- Joins a robot's tool flange to an insulating flange that carries the welding torch. The two have different screw patterns.
- Angles are from the tool flange's dowel.
- Tool flange: recess 52 H7, 4 deep; six M4 threads on a 65 mm circle at 30°, 90° and so on; a 4 mm dowel at radius 32.5.
- Insulating flange: spigot 47.96 across and 5 long; four M4 screws on a 62 mm circle at 60, 120, 240 and 300°; a 4 mm dowel at 180°, radius 31. A shroud 43 across reaches 30 mm back from its face.
- No screw may touch both the tool flange and the insulating flange.
- Both neighbours are 76 across.
- Load: 6 kg, 12 N m in bending and 6 N m in twist.
- 600 a year; spatter and heat from the arc.

Two screw rings of nearly the same size have to pass each other, so I give each its own angles. The six M4 screws to the tool flange go in from the front, with 14 mm under their heads, and are sunk 8 mm so that they end below the front face. The four threads for the insulating flange lie between them, 10 deep in blind holes, so the two sets never meet.

That settles the thickness at 22 mm. The outside is 76, like the neighbours.

A spigot of 51.97, 3 long, centres the adapter in the 4 mm recess. In front, a 48 mm recess, 6 deep, takes the other spigot. The 44 bore lets the 43 shroud through. One reamed dowel hole in each face fixes the torch's angle.

It is turned from 6061-T6 and then drilled. Aluminium keeps mass off the wrist, and screws that reach 8 mm, or two diameters, into their threads make up for its softness.

The model, in FreeCAD:

```python
"""Torch adapter."""

import math
import FreeCAD as App
import Part
from FreeCAD import Vector

PITCH = {3: 0.5, 4: 0.7, 5: 0.8, 6: 1, 8: 1.25, 10: 1.5, 12: 1.75, 16: 2}  # ISO metric coarse
CLEARANCE = {3: 3.4, 4: 4.5, 5: 5.5, 6: 6.6, 8: 9, 10: 11, 12: 13.5, 16: 18}
SINK = {3: 6, 4: 8, 5: 10, 6: 11, 8: 15, 10: 18}
DRILL_POINT = 140


def polar(r, angle):
    return r * math.cos(math.radians(angle)), r * math.sin(math.radians(angle))


def ring(pcd, count, start=0):
    return tuple(polar(pcd / 2, start + 360 * k / count) for k in range(count))


def broken(profile):
    """A half section of (diameter, z) corners; a third number chamfers that corner."""
    out = []
    for before, here, after in zip([profile[-1], *profile], profile, [*profile[1:], profile[0]]):
        if len(here) == 2:
            out.append(here)
            continue
        for other in (before, after):
            step = here[2] / math.hypot((other[0] - here[0]) / 2, other[1] - here[1])
            out.append((here[0] + (other[0] - here[0]) * step, here[1] + (other[1] - here[1]) * step))
    return out


def round_body(*profile):
    points = [Vector(d / 2, 0, z) for d, z in broken(profile)]
    face = Part.Face(Part.makePolygon([*points, points[0]]))
    return face.revolve(Vector(0, 0, 0), Vector(0, 0, 1), 360)


def holes(at, z, d, depth, thread=0, through=True, sink=(), up=False):
    """Drilled holes that start at height z. thread: its depth; sink: (diameter, height) of a counterbore above the start."""
    drill = round(d - PITCH[d] + 0.01, 1) if thread else d
    top = [(0, sink[1]), (sink[0], sink[1]), (sink[0], 0), (d, 0)] if sink else [(0, 1), (d, 1)]
    if through:
        end = [(d, -depth - 0.5), (0, -depth - 0.5)]
    else:
        point = drill / 2 / math.tan(math.radians(DRILL_POINT / 2))
        core = [(d, -thread), (drill, -thread)] if thread else []
        end = [*core, (drill, -depth), (0, -depth - point)]
    one = round_body(*top, *end)
    turn = App.Rotation(Vector(1, 0, 0), 180 if up else 0)
    return [one.transformed(App.Placement(Vector(x, y, z), turn).toMatrix()) for x, y in at]


TOOL_PILOT = 52
TORCH_PILOT = 48
ADAPTER_L = 22
TORCH_PCD = 62
ADAPTER = [(44, -3, 0.5), (TOOL_PILOT - 0.03, -3, 0.5), (TOOL_PILOT - 0.03, 0), (76, 0, 0.5), (76, ADAPTER_L, 1), (TORCH_PILOT, ADAPTER_L, 0.5), (TORCH_PILOT, ADAPTER_L - 6), (44, ADAPTER_L - 6)]

# Tool screws
TOOL_BOLTS = holes(ring(65, 6, 30), 14, CLEARANCE[4], 14, sink=(SINK[4], 8))

# Insulating flange screws, 16 long with a grip of 8
thread = math.ceil(16 - 8 + 1.5 * PITCH[4] + 0.2)
ISOLATOR_BOLTS = holes([polar(TORCH_PCD / 2, a) for a in (60, 120, 240, 300)], ADAPTER_L, 4, thread + math.ceil(2 * PITCH[4]), thread, through=False)

# Dowels
ISOLATOR_PIN = holes([polar(TORCH_PCD / 2, 180)], ADAPTER_L, 4, 7, through=False)  # with the tool dowel, it sets which way the neck points
ADAPTER_PIN = holes([(32.5, 0)], 0, 4, 7, through=False, up=True)

ADAPTER_HOLES = TOOL_BOLTS + ISOLATOR_BOLTS + ISOLATOR_PIN + ADAPTER_PIN

result = round_body(*ADAPTER).cut(ADAPTER_HOLES)
Part.show(result)
```
